Two of these cross the frame of a drone's spray module, front and rear, and join keel, legs and tank. From the bar's middle, M6 bolts fix it under the keel at ±34 mm. At ±156 mm, M6 bolts come down from above, through the bar and the leg, into the tank. The legs are 28 mm tubes that push into the bar's ends to within 105 mm of its middle. Each bolt has a steel sleeve 8 mm in diameter and 30.2 mm long, which must take its tightening force. The tank can pull 470 N on each outer bolt. Standing full, each foot presses up with 256 N, 324 mm from the middle. It is splashed with pesticide. We build 8,000 a year.

The legs settle the section: a 32 mm square tube with 1.8 mm walls has a 28.4 mm bore, so the 28 mm leg slides straight in. I saw 6061 tube to 344 mm, which gives each leg 67 mm of hold, drill it in a jig and anodise it.

Every bolt hole is 6.4 mm in one wall and 8.1 mm in the other. The sleeve enters through the larger hole and stands on the inside of the far wall, so the bolt cannot crush the tube. At the outer bolts the sleeves enter from above and also pin the legs. At the keel they enter from below, because the keel covers the top.

The inner bolts are the weak section, with about 1,600 mm³ left after the holes. Standing full gives 256 x 0.29 = 74 N m and 46 MPa. A landing three times as hard gives 139 MPa, against about 240 MPa yield.

CAD program (FreeCAD, mm):

```python
"""Cross bar."""

import FreeCAD as App
import Part
from FreeCAD import Vector

BAR, BAR_WALL, BAR_L = 32, 1.8, 344
KEEL_BOLT_X = 34
HANGER_X = 156
SLEEVE_HOLE = 8.1


def both_sides(corners):
    """The corners of the half at +x, and their mirror image."""
    return list(corners) + [(-c[0], *c[1:]) for c in corners[::-1]]


def rounded_bar(width, radius):
    """A square bar along x, centred on the origin, with rounded long edges."""
    box = Part.makeBox(BAR_L, width, width, Vector(-BAR_L / 2, -width / 2, -width / 2))
    return box.makeFillet(radius, [e for e in box.Edges if e.Length > width + 1])


def holes(d, z0, z1, at):
    """Cutters of diameter d from z0 to z1."""
    return [Part.makeCylinder(d / 2, abs(z1 - z0), Vector(x, y, z0), Vector(0, 0, z1 - z0)) for x, y in at]


BAR_HOLES = both_sides([(KEEL_BOLT_X, 0), (HANGER_X, 0)])

bar = rounded_bar(BAR, 3).cut(rounded_bar(BAR - 2 * BAR_WALL, 3 - BAR_WALL))
bar = bar.cut(holes(6.4, -BAR, BAR, BAR_HOLES))
bar = bar.cut(holes(SLEEVE_HOLE, 0, BAR, both_sides([(HANGER_X, 0)])))
bar = bar.cut(holes(SLEEVE_HOLE, 0, -BAR, both_sides([(KEEL_BOLT_X, 0)])))

result = bar
Part.show(result)
```
